A 550 kg robot is lifted by shackles on its transport brackets, and this piece is the lifting point. It stays for good on the flat wall of a steel box section; the flat is 116 mm long, 46 mm wide and 10 mm thick. The shackle has a 22 mm pin and a jaw 31 mm wide. In the worst case two slings carry everything at 30° from upright, so each point takes 3.1 kN, leaning in any direction. The brackets stand in workshops and on lorries. Each robot has eight such points, which makes 12,000 a year.

The lifting point has to take a leaning 3.1 kN pull and stay on a flat steel wall for good. A plain plate, welded on edge, does this. It is laser-cut from 20 mm S235, which welds without preheating and needs no machining.

Its foot is 112 mm long, so it stays on the 116 mm flat, and 13 mm is left on each side for fillet welds. The 24 mm hole gives the pin 2 mm of play. The 20 mm thickness fits the jaw with room to lean.

The hole's centre is 26 mm up, which leaves 14 mm above it. Tearing out loads 2 × 14 × 20 = 560 mm² at 5.5 MPa. A sideways pull of 3.1 × sin 30° = 1.55 kN bends the foot at 1,550 × 26 / (112 × 20²/6) = 5.4 MPa. The sides taper to the top, and its corners are rounded to 20 mm so that they don't catch the shackle.

The model, in CadQuery:

```python
"""Fork eye."""

import cadquery as cq

FORK_EYE, FORK_EYE_THICK, FORK_EYE_HOLE = (112, 52), 20, 24

length, height = FORK_EYE
eye = (
    cq.Workplane("XY")
    .polyline([(-length / 2, 0), (length / 2, 0), (length / 4, height), (-length / 4, height)])
    .close()
    .extrude(FORK_EYE_THICK)
    .edges("|Z and >Y")
    .fillet(20)
    .cut(
        cq.Workplane("XY")
        .center(0, height / 2)
        .circle(FORK_EYE_HOLE / 2)
        .extrude(FORK_EYE_THICK)
    )
)

result = eye
```
